- Front cover of an underwater vehicle's nose. It frames two camera windows and takes the scrapes.
- Sits on the nose cowl's front face: two flats that meet at a level knee, the lower one leaning back 34°. The outline is the nose's own curved section, about 138 mm wide and 140 high, and must run on smoothly.
- Window centres, on the centreline, measured along the cowl's face from the knee: 29 mm up and 24 mm down.
- Each camera looks square to its flat through a 54 × 25 mm opening, just behind that face. Its wide view must stay clear.
- Beside the windows the cowl's face is closed from 42.5 mm either side of the centreline outwards, but for the screw holes.
- M3 threads start 3.5 mm behind the cowl's face, 47 mm either side: 15 mm above the upper window's centre, and level with the lower one's.
- Flooded on both sides, so no pressure. Silt, sun, knocks.
- 100 a year.

A bent face inside a free-form outline, 100 times a year, suits printing: no mould, and the edge can follow the nose exactly. PA12 is tough and takes up little water.

The cover is 9.5 mm thick, enough to sink the screw heads 5 mm and still leave 4.5 mm under them. Nothing then stands proud to catch on a wall. The knee is rounded to 25 mm and the outer edge to 3 mm, so that it slides off what it touches.

Each window recess opens outwards in two bevelled steps, from 65 × 29 mm at the back to about 81 × 40 mm at the front. The back is larger than the 54 × 25 mm opening behind it, and the flare keeps the rim out of a wide lens's view. Water runs out over the lower bevels, which fall towards the front. There are no drain holes beside the windows: a 9 mm hole there, 46.5 to 55.5 mm from the centreline, would end on the cowl's closed face, drain nothing and gather silt.

The part in CadQuery (millimetres):

```python
"""Bezel, drawn where it sits on the vehicle: x across from the centreline, y aft, z up. The knee of the cowl's face lies at y = 11.5, z = 162.9."""

import math
import cadquery as cq

CLEAR = {2.5: 2.8, 3: 3.4, 4: 4.5, 5: 5.5, 6: 6.6}
SIDES = (1, -1)

SEAM_Y = 92
HULL = [
    (-20, 221, 20, 0, 45, 213, 52, 42, 117, 14, 108, 30),
    (11, 235, 24, -3, 66, 221, 70, 54, 113, 20, 103, 34),
    (48, 249, 30, 0, 96, 222, 89, 65, 107, 28, 96, 22),
    (92, 265, 35, 3, 130, 221, 120, 101, 108, 40, 90, 15),
    (140, 277, 36, 5, 153, 227, 139, 127, 108, 58, 87, 15),
    (205, 287, 35, 7, 168, 235, 153, 151, 110, 100, 82, 15),
    (280, 295, 32, 8, 183, 245, 168, 177, 119, 112, 80, 15),
    (350, 298, 28, 8, 197, 251, 181, 198, 129, 116, 80, 15),
    (402, 300, 25, 7, 203, 252, 187, 209, 134, 118, 81, 15),
    (440, 301, 22, 5, 193, 249, 182, 207, 133, 116, 82, 15),
    (482, 299, 19, 5, 156, 243, 154, 173, 130, 92, 85, 15),
    (530, 294, 17, 7, 113, 236, 113, 126, 127, 58, 92, 16),
    (585, 289, 16, 9, 86, 227, 87, 95, 127, 36, 102, 18),
    (626, 284, 14, 9, 75, 217, 77, 86, 129, 30, 112, 18),
    (652, 262, 14, 7, 70, 210, 73, 81, 132, 28, 118, 18),
    (700, 196, 14, 4, 60, 190, 66, 71, 140, 24, 130, 16)]


def hull_row(y):
    """The sizes of the section at y, on a smooth curve through the stations."""
    k = min(max(sum(r[0] <= y for r in HULL) - 1, 0), len(HULL) - 2)

    def rate(i):
        a, m, b = HULL[max(i - 1, 0)], HULL[i], HULL[min(i + 1, len(HULL) - 1)]
        if a is m or b is m:
            return [(v - u) / (b[0] - a[0]) for u, v in zip(a, b)]
        h0, h1 = m[0] - a[0], b[0] - m[0]
        return [((w - u) / h0 * h1 + (v - w) / h1 * h0) / (h0 + h1) for u, w, v in zip(a, m, b)]

    h = HULL[k + 1][0] - HULL[k][0]
    t = (y - HULL[k][0]) / h
    return [(1 + 2 * t) * (1 - t) ** 2 * a + t * (1 - t) ** 2 * h * p + t * t * (3 - 2 * t) * b + t * t * (t - 1) * h * q
            for a, b, p, q in zip(HULL[k], HULL[k + 1], rate(k), rate(k + 1))]


def hull_points(y):
    """Points round the section at y, from the ridge over the +x side: crown, roof, chine, hollow waist, bilge, belly."""
    _, top, crown, hollow, cx, cz, wx, bx, bz, keel, bottom, blend = hull_row(y)
    eave, chine, waist, bilge, foot = complex(crown, top), complex(cx, cz), complex(wx, (cz + bz) / 2), complex(bx, bz), complex(keel, bottom)
    roof = (eave + chine) / 2 - 1j * hollow

    def near(a, b):
        return a + (b - a) * math.tanh(blend / abs(b - a) / 0.9) * 0.9

    side = [eave, roof, near(chine, roof), chine, near(chine, waist), waist, near(bilge, waist), bilge, near(bilge, foot), foot]
    frame = [1j * top, *side, 1j * bottom, *(-p.conjugate() for p in reversed(side))]
    return [(frame[i - 1] + 4 * frame[i] + frame[(i + 1) % len(frame)]) / 6 for i in range(len(frame))]


def hull(y0, y1):
    """The fairing as a solid from y0 to y1."""
    count = max(round((y1 - y0) / 18), 6)
    sections = [hull_section(y0 + (y1 - y0) * k / count) for k in range(count + 1)]
    skin = cq.Solid.makeLoft(sections)
    return skin if skin.Volume() > 0 else cq.Solid.makeLoft(sections[::-1])  # one that comes out inside out is lofted from the other end


def hull_section(y):
    ring = hull_points(y)
    keel = len(ring) // 2
    ring = ring[keel:] + ring[:keel + 1]
    level = cq.Vector(ring[1].real, 0, 0)
    edge = cq.Edge.makeSpline(
        [cq.Vector(p.real, y, p.imag) for p in ring],
        tangents=[level, level],
        parameters=[float(i) for i in range(len(ring))],
        scale=False,
    )
    return cq.Wire.assembleEdges([edge])


FACE_Y = 2
KNEE_Z = 160
CHIN = 34
BEZEL_T = 9.5
CHIN_SIN, CHIN_COS = math.sin(math.radians(CHIN)), math.cos(math.radians(CHIN))
WINDOWS = [cq.Plane(origin=(0, FACE_Y, KNEE_Z + 32), xDir=(1, 0, 0), normal=(0, 1, 0)),
           cq.Plane(origin=(0, FACE_Y + 27 * CHIN_SIN, KNEE_Z - 27 * CHIN_COS), xDir=(1, 0, 0),
                    normal=(0, CHIN_COS, CHIN_SIN))]  # z looks inward, y down
FACE_SCREWS = [(WINDOWS[0], -15), (WINDOWS[1], 0)]
FACE_SCREW_X, BEZEL_EDGE = 47, 3
RECESS = [((-0.5, 82, 41), (3.5, 75, 35)), ((3, 69, 31), (BEZEL_T + 0.5, 65, 29))]  # two bevelled steps: depth, width, height


def face_profile(depth):
    """(y, z) of the top, the knee and the foot of the bent face that lies depth behind the bezel's front."""
    a = math.radians(CHIN)
    y, z = FACE_Y + depth, KNEE_Z + depth * math.tan(a / 2)
    return [(y, 300), (y, z), (y + 140 * math.sin(a), z - 140 * math.cos(a))]


def behind(depth, knee=0):
    profile = face_profile(depth)
    wedge = (
        cq.Workplane("YZ", origin=(-200, 0, 0))
        .polyline([*profile, (200, 20), (200, 300)])
        .close()
        .extrude(400)
    )
    if knee:
        wedge = wedge.edges(cq.selectors.NearestToPointSelector((0, *profile[1]))).fillet(knee)
    return wedge


def face_screw_holes(window, v, depth, d, length):
    return (
        cq.Workplane(window)
        .workplane(offset=depth)
        .pushPoints([(s * FACE_SCREW_X, v) for s in SIDES])
        .circle(d / 2)
        .extrude(length)
    )


def recess_section(depth, width, height):
    return cq.Sketch().rect(width, height).vertices().fillet(2).moved(cq.Location(cq.Vector(0, 0, depth)))


back = behind(BEZEL_T)
back_solid = back.val()


def on_front(edge):
    """Whether both ends of the edge lie well clear of the back."""
    ends = (edge.startPoint(), edge.endPoint())
    return min(cq.Vertex.makeVertex(*p.toTuple()).distance(back_solid) for p in ends) > BEZEL_T / 2


bezel = cq.Workplane(obj=hull(-10, SEAM_Y + 10)).intersect(behind(0, 25)).cut(back)
bezel = bezel.edges("%BSPLINE").filter(on_front).fillet(BEZEL_EDGE)

for window in WINDOWS:
    for outer, inner in RECESS:
        step = cq.Workplane("XY").placeSketch(recess_section(*outer), recess_section(*inner)).loft()
        bezel = bezel.cut(cq.Workplane(obj=step.val().moved(cq.Location(window))))

for window, v in FACE_SCREWS:
    bezel = bezel.cut(face_screw_holes(window, v, -1, 6.5, 6))
    bezel = bezel.cut(face_screw_holes(window, v, 0, CLEAR[3], BEZEL_T + 1))

result = bezel
```
